Four of these ribs stiffen a 10 mm steel hatch, 900 mm wide, in the deck of a transfer cart. Each stands upright on the hatch's underside and runs between two beams whose facing edges are 454 mm apart, centred on the rib. The hatch rests on the beams and carries 49 kPa, of which each rib supports a strip 260 mm wide. Hydrogen from a battery below must be able to pass sideways right under the plate. A crane lowers the hatch, so the ribs have to find their way between the beams. Nothing may reach lower than 55 mm below the plate. Yearly need: 480.

Cargo puts 0.049 × 260 = 12.7 N/mm on each rib. Over about 487 mm between the middles of the bearing faces, that is 0.38 kN·m.

An 8 × 50 mm rib, laser-cut from S235, welded on and acting with its strip of plate, has a modulus of about 8,200 mm³ at its lower edge, so it sees 46 MPa. The plate alone would sag 2 mm; the rib brings this down to about 0.1 mm.

The rib is 440 mm long at the top, 7 mm short of each beam. Below the first 8 mm its ends slope in by 15 mm each and guide the hatch down.

Two scallops, 80 mm long and 15 mm deep, open the edge against the plate so that gas cannot collect between ribs. They lie 90 mm either side of the middle, which leaves full depth where bending is greatest.

The part in build123d (millimetres):

```python
"""Hatch rib. Its sloping ends lead the hatch in between the beams, and its scallops let gas pass"""

from build123d import *

END_Y = 1830
SNIPE = 15
BEAM_W = 70
BEAM_T = 8
BAYS = 7
BAY = (2 * END_Y + BEAM_T) / BAYS
STRIP_H = 50
STRIP_T = 8
HATCH_RIB_L, SCALLOP_L, SCALLOP_H, SCALLOP_PITCH = BAY - BEAM_W - 14, 80, 15, 180


def outline(points, plane=Plane.XY):
    """A closed outline. A third number in a point rounds that corner."""
    with BuildSketch(plane) as sketch:
        with BuildLine():
            Polyline([p[:2] for p in points], close=True)
        make_face()
        for x, y, radius in (p for p in points if len(p) == 3):
            fillet(sketch.vertices().sort_by_distance((x, y, 0))[0], radius)
    return sketch.sketch


x = HATCH_RIB_L / 2
with BuildPart() as rib:
    with BuildSketch():
        add(outline([(-x, 0), (-x, -BEAM_T), (SNIPE - x, -STRIP_H), (x - SNIPE, -STRIP_H), (x, -BEAM_T), (x, 0)]))
        with GridLocations(SCALLOP_PITCH, 0, 2, 1):
            SlotOverall(SCALLOP_L, 2 * SCALLOP_H, mode=Mode.SUBTRACT)
    extrude(amount=STRIP_T)

result = rib.part
```
